The bracket closes a 12 V brush motor and fixes it to a valve block. 6,000 a year, outdoors.

z = 0 is the block's face; the motor lies at minus z.
- Block: register bore 30 mm, 6 deep; M6 threads at x = ±28.5, y = ±23.5.
- Shaft seal 22 x 7 from z = 4.7 to -2.3; bearing 22 x 7 from -4 to -11.
- Motor can: 60 mm outside, mouth at -20, bored 56.4 to -28.5, with its first 2.7 mm opened to 57.2 for the O-ring, and a 2.5 mm notch at -x, 1.7 deep, that sets its angle.
- Brush card: 49.4 mm across, from -16.5 to -28.5, held by M3 x 20 screws at x = ±21.5.
- Two M3 tie bolts through it, at radius 23.3, at 135° and 315°, each sealed by a copper ring under its head, 6 mm across and 0.5 thick.
- Cable, 9 mm, leaves toward +y through an M14 x 1.5 gland nut and a 13 mm rubber insert.
- Torque 2.1 N m; the 1.3 kg motor hangs on it through knocks.
- No water in, no oil past the register.

So many posts, bosses and bores in one piece call for a casting. The oil here is near tank pressure, so pressure die casting in A380 is tight enough, and it gives thin walls. Draft is about 1.5° or more, but 1.1° on the round outside, which shrinks away from the die. There is 0.5 mm of stock where it is turned.

A 5 mm flange with four ears takes the screws. Bearing and seal share a hub, parted by a 1.7 mm web that each can be pressed against. Round the hub, a cavity of 50 mm takes the brush gear. Two posts carry the card at -16.5, and two more carry the tie bolts, whose heads are sunk into the front face.

Bearing bore and can seat are turned, since they decide whether the armature runs true between its magnets. The register is turned too, since it sets the shaft in line with the block. Grooves on register and can seat squeeze their O-rings by a fifth. A hole for a 2 mm pin at -x meets the can's notch. The cable's boss is 23 mm wide and is faced 39 mm from the axis, which gives the gland its full thread.

The part in CadQuery (millimetres):

```python
"""Motor bracket."""

import math
import cadquery as cq

POINT = 140  # drill point
SLIP = 0.06  # play of a turned spigot
M6_CLEAR = 6.6
M3_CLEAR = 3.4
SMALL_GROOVE = 2
MOTOR_SPIGOT_D, MOTOR_SPIGOT_L = 30, 5
MOTOR_SCREWS = [(x, z) for x in (-28.5, 28.5) for z in (-23.5, 23.5)]
MOTOR_D, FLANGE_T, FLANGE_D, FLANGE_EAR, BRACKET_L = 60, 5, 67, 6, 20
DIE_DRAFT, DIE_STOCK = 1.5, 0.5
CAN_SEAT_D, CAN_SEAT_L, CAN_GROOVE = 56.4, 8, (54, -25, SMALL_GROOVE)
CAN_PIN_D = 2
CAN_PIN_L = 4
CAN_PIN_Z = -20.4
SPIGOT_GROOVE = (27.6, 1.5, SMALL_GROOVE)
CAVITY_D, CAVITY_FLOOR, HUB_D, WEB_HOLE = 50, -4, 28, 18
BEARING_D = 22
BEARING_W = 7
BEARING_PRESS = BEARING_D - 0.01  # the front bearing's seat
FRONT_BEARING_Z, LIP_SEAL_Z = CAVITY_FLOOR - BEARING_W, MOTOR_SPIGOT_L - BEARING_W - 0.3
POLE_ANGLE = 45  # magnets and brushes lie on this one axis
POST_R, POST_D, POST_Z = 21.5, 6.4, -16.5
POSTS = [(s * POST_R, 0) for s in (1, -1)]
M3_TAPPED = [(3, 8.8), (2.5, 9.8)]
TIE_R = 23.3
TIE_ANGLE = POLE_ANGLE + 90
TIE_BOSS = 9
TIE_SEAT = (6.5, 4.7)
TIES = [(s * TIE_R * math.cos(math.radians(TIE_ANGLE)), s * TIE_R * math.sin(math.radians(TIE_ANGLE))) for s in (1, -1)]
GLAND_BOSS_W = 23
GLAND_FACE = 39
GLAND_Z = -10
GLAND_THREAD = 14
GLAND_BORE = 9.5
GLAND_MOUTH, GLAND_HOLE = (14.5, 2), [(GLAND_THREAD, 10.3), (12.5, 12.7), (GLAND_BORE, 16)]


def turned(outline):
    """The solid that an outline of (diameter, z) points sweeps round z."""
    points = [(d / 2, z) for d, z in outline]
    return cq.Workplane("XZ").polyline(points).close().revolve(360, (0, 0, 0), (0, 1, 0))


def point_length(d, angle=POINT):
    return d / 2 / math.tan(math.radians(angle / 2))


def stepped_hole(steps, origin, way, pointed=False, above=0.0):
    """Steps down from the surface at origin that faces way; a pointed hole ends in the drill's cone."""
    outline, level = [(0, above)], above
    for d, depth in steps:
        outline += [(d, level), (d, -depth)]
        level = -depth
    if pointed:
        level -= point_length(steps[-1][0])
    hole = turned([*outline, (0, level)])
    return cq.Workplane(obj=hole.val().moved(cq.Plane(origin, normal=way).location))


def groove(root, start, width, to=80):
    """A square groove round z, from its root out to the diameter given."""
    return turned([(root, start), (to, start), (to, start + width), (root, start + width)])


BRACKET_END = -BRACKET_L - CAN_SEAT_L
BRACKET_SPIGOT = [(MOTOR_SPIGOT_D - SLIP, 0), (MOTOR_SPIGOT_D - SLIP, MOTOR_SPIGOT_L - 0.6), (MOTOR_SPIGOT_D - 0.8, MOTOR_SPIGOT_L)]
BRACKET_SEAL_BORE = [(BEARING_D + 0.6, MOTOR_SPIGOT_L), (BEARING_D, MOTOR_SPIGOT_L - 0.8), (BEARING_D, LIP_SEAL_Z), (WEB_HOLE, LIP_SEAL_Z)]
BRACKET_BEARING_BORE = [(WEB_HOLE, CAVITY_FLOOR), (BEARING_PRESS, CAVITY_FLOOR), (BEARING_PRESS, FRONT_BEARING_Z + 0.5), (BEARING_D + 0.6, FRONT_BEARING_Z)]
BRACKET_CAN_SEAT = [(CAN_SEAT_D - 0.6, BRACKET_END), (CAN_SEAT_D - SLIP, BRACKET_END + 0.8), (CAN_SEAT_D - SLIP, -BRACKET_L)]


def flange_outline(inset):
    """The flange's outline, drawn in by inset."""
    return (
        cq.Sketch()
        .rect(2 * (MOTOR_SCREWS[-1][0] + FLANGE_EAR - inset), 2 * (MOTOR_SCREWS[-1][1] + FLANGE_EAR - inset))
        .vertices()
        .fillet(FLANGE_EAR - inset)
        .reset()
        .circle(FLANGE_D / 2 - inset)
        .clean()
        .reset()
        .vertices(cq.selectors.BoxSelector((-FLANGE_D / 3, -FLANGE_D / 2, -1), (FLANGE_D / 3, FLANGE_D / 2, 1)))
        .fillet(40 + inset)
        .reset()
    )


def drafted_post(radius, angle, length, width):
    """A slot-shaped post that stands on the cavity's floor and narrows towards its end."""
    height = CAVITY_FLOOR + 1 - POST_Z
    inset = height * math.tan(math.radians(DIE_DRAFT))
    return (
        cq.Workplane("XY", origin=(radius, 0, CAVITY_FLOOR + 1))
        .slot2D(length, width)
        .workplane(offset=-height)
        .slot2D(length - 2 * inset, width - 2 * inset)
        .loft(ruled=True)
        .rotate((0, 0, 0), (0, 0, 1), angle)
    )


def bracket_casting():
    """The end bracket as die cast, parted at the flange's face; the cable's boss points along y."""
    lean = math.tan(math.radians(DIE_DRAFT))
    end, top = BRACKET_END - DIE_STOCK, MOTOR_SPIGOT_L + DIE_STOCK
    flange_h = FLANGE_T + DIE_STOCK
    casting = (
        cq.Workplane("XY", origin=(0, 0, DIE_STOCK))
        .placeSketch(flange_outline(0), flange_outline(flange_h * lean).moved(cq.Location((0, 0, -flange_h))))
        .loft(ruled=True)
        .faces("<Z")
        .edges()
        .fillet(0.8)
    )
    casting = casting.union(
        turned([(0, top), (MOTOR_SPIGOT_D + 1, top), (MOTOR_SPIGOT_D + 1.4, 0), (MOTOR_D + 0.6, 0), (MOTOR_D + 0.6, -FLANGE_T), (MOTOR_D, -BRACKET_L - DIE_STOCK),
                (CAN_SEAT_D + 1.4, -BRACKET_L - DIE_STOCK), (CAN_SEAT_D + 1, end), (0, end)])
    )
    boss_top = GLAND_BOSS_W / 2 + (DIE_STOCK - GLAND_Z) * lean
    boss = (
        cq.Workplane("XZ", origin=(0, CAVITY_D / 2 - 5, 0))
        .moveTo(boss_top, DIE_STOCK)
        .lineTo(GLAND_BOSS_W / 2, GLAND_Z + 1.2)
        .tangentArcPoint((-GLAND_BOSS_W / 2, GLAND_Z + 1.2), relative=False)
        .lineTo(-boss_top, DIE_STOCK)
        .close()
        .extrude(-(GLAND_FACE + DIE_STOCK - CAVITY_D / 2 + 5))
    )
    casting = casting.union(boss)
    # the room for the brush gear, round the bearing's hub, and the cored bores
    hub_end = FRONT_BEARING_Z - DIE_STOCK
    room = (
        turned([(CAVITY_D + 0.8, end), (CAVITY_D - 0.5, CAVITY_FLOOR), (HUB_D + 0.6, CAVITY_FLOOR), (HUB_D, hub_end), (BEARING_D - 0.8, hub_end),
                (BEARING_D - 1.4, CAVITY_FLOOR - DIE_STOCK), (WEB_HOLE - 1, CAVITY_FLOOR - DIE_STOCK), (WEB_HOLE - 1.3, LIP_SEAL_Z + DIE_STOCK), (BEARING_D - 1.4, LIP_SEAL_Z + DIE_STOCK),
                (BEARING_D - 0.8, top), (0, top), (0, end)])
        .edges(cq.selectors.BoxSelector((-1, -1, CAVITY_FLOOR - 0.1), (1, 1, CAVITY_FLOOR + 0.1)))
        .fillet(1.5)
    )
    casting = casting.cut(room)
    for turn in (0, 180):
        casting = casting.union(drafted_post(POST_R + 1.5, turn, 3 + POST_D + 0.8, POST_D + 0.8))
        casting = casting.union(drafted_post(TIE_R + 0.8, TIE_ANGLE + turn, 1.6 + TIE_BOSS, TIE_BOSS))
    return casting


bracket = (
    bracket_casting()
    .cut(turned([(120, 0), *BRACKET_SPIGOT, *BRACKET_SEAL_BORE, *BRACKET_BEARING_BORE, (HUB_D + 1, FRONT_BEARING_Z), (HUB_D + 1, BRACKET_END), *BRACKET_CAN_SEAT,
                 (120, -BRACKET_L), (120, BRACKET_END - 3), (0, BRACKET_END - 3), (0, 9), (120, 9)]))
    .cut(groove(*SPIGOT_GROOVE))
    .cut(groove(*CAN_GROOVE))
    .cut(cq.Workplane("XY").box(80, 10, 80, centered=(True, False, True)).translate((0, GLAND_FACE, 0)))
)
bracket = bracket.copyWorkplane(cq.Workplane("XY")).pushPoints(MOTOR_SCREWS).hole(M6_CLEAR, FLANGE_T + 1)
for x, y in POSTS:
    bracket = bracket.cut(stepped_hole(M3_TAPPED, (x, y, POST_Z), (0, 0, -1), pointed=True))
bracket = bracket.copyWorkplane(cq.Workplane("XY")).pushPoints(TIES).cboreHole(M3_CLEAR, *TIE_SEAT, depth=-POST_Z)
bracket = bracket.cut(stepped_hole([GLAND_MOUTH, *GLAND_HOLE], (0, GLAND_FACE, GLAND_Z), (0, 1, 0)))
bracket = bracket.cut(stepped_hole([(CAN_PIN_D, CAN_PIN_L)], (-MOTOR_D / 2, 0, CAN_PIN_Z), (-1, 0, 0), above=1))

result = bracket
```
